A tow hitch's disc has to stand above the hull's deck on a slewing ring, centred and always at the same angle. Heights are from the ring's top face. The ring has a 55 mm bore, an inner race 77 mm across, and eight M5 threads on a 65 mm circle. The disc, 6 mm thick, lies 29 mm up, with a 30.4 mm centre hole and a 4 mm pin 24 mm off centre; its screws pass down to the ring. The deck's top is 20 mm up, with an 80 mm hole, and a V-ring for a 76 mm shaft seals there. A magnet, 6 mm across and 3 thick, must face a sensor with its lower face 26 mm down, through a 20 mm hole in the plate below. The hitch lifts with 1,000 N and tilts with 213 N m. Spray reaches the upper part; 60 a year.

All but the eight screw holes and the pin hole is round about one axis, so I turn it from 6061-T6 bar, which also leaves the magnet's field alone. Pilot, shoulder, seal seat and magnet pocket come from one chucking, and so run true to each other. The spigot follows in a second, and the nine holes off the axis are then drilled from its side in one setting, so that pin and screws keep their angle.

The body is 76 mm across: it fits the seal, passes the deck with 2 mm all round, and stays on the inner race. A 54.94 mm pilot, 11 mm deep, centres it in the bore. A 30 mm spigot, 4 mm high, centres the disc and ends below its top face. A 14 mm finger carries the magnet down with 3 mm of room round it.

Eight 5.5 mm holes let the disc's screws clamp all three together. Tilt and lift pull the worst one with 4 × 213 / (8 × 0.065) + 1,000 / 8 = 1.8 kN, which an M5 screw takes easily. A blind 4 mm hole holds the pin, so the sensor keeps its zero after service.

The part in build123d (millimetres):

```python
"""Riser."""

from math import cos, radians, sin
from build123d import *

THIN = 2  # ring spacer
CLEAR = {3: 3.4, 4: 4.5, 5: 5.5, 6: 6.6, 8: 9}  # ISO 273 clearance holes
BRIDGE_Z = 128
RING_ID = 55
RING_H = 15
INNER_PCD = 65
RING_BOLTS = 8
RING_Z = BRIDGE_Z + THIN
RISER_Z, RISER_D, SPIGOT_D, SPIGOT_H = RING_Z + RING_H, 76, 30, 4
PILOT_H, FINGER_D, MAGNET = 11, 14, (6, 3)
PIN_X, PIN, PIN_DEPTH = 24, (4, 12), 8  # clocks the disc on the riser, so that the angle sensor keeps its zero
SENSOR_DROP = 12
SENSOR_Z = BRIDGE_Z - SENSOR_DROP
MAGNET_Z = SENSOR_Z + 3
DISC_Z = 174


def circle_of(pcd, count=RING_BOLTS):
    return [(pcd / 2 * cos(turn), pcd / 2 * sin(turn)) for turn in (radians(360 * (k + 0.5) / count) for k in range(count))]


LOW = (Align.CENTER, Align.CENTER, Align.MIN)
HIGH = (Align.CENTER, Align.CENTER, Align.MAX)
RISER_H, PILOT_D, FINGER_L, LEAD = DISC_Z - RISER_Z, RING_ID - 0.06, RISER_Z - MAGNET_Z, 0.8  # LEAD: the chamfer of every spigot
MAGNET_SEAT = MAGNET[0] + 0.1

with BuildPart() as part:
    Cylinder(RISER_D / 2, RISER_H, align=LOW)
    Cylinder(SPIGOT_D / 2, RISER_H + SPIGOT_H, align=LOW)
    Cylinder(PILOT_D / 2, PILOT_H, align=HIGH)
    Cylinder(FINGER_D / 2, FINGER_L, align=HIGH)
    rims = [(SPIGOT_D, RISER_H + SPIGOT_H), (RISER_D, RISER_H), (RISER_D, 0), (PILOT_D, -PILOT_H), (FINGER_D, -FINGER_L)]
    chamfer([e for e in part.edges().filter_by(GeomType.CIRCLE) if any(abs(2 * e.radius - d) + abs(e.arc_center.Z - z) < 0.01 for d, z in rims)], LEAD)
    with Locations((0, 0, -FINGER_L)):
        Hole(MAGNET_SEAT / 2, MAGNET[1])
    with Locations(*circle_of(INNER_PCD)):
        Hole(CLEAR[5] / 2)
    with Locations((PIN_X, 0, RISER_H)):
        Hole(PIN[0] / 2, PIN_DEPTH)
        with Locations((0, 0, -PIN_DEPTH)):  # the drill's point
            Cone(0, PIN[0] / 2, 0.3 * PIN[0], align=HIGH, mode=Mode.SUBTRACT)

result = part.part
```
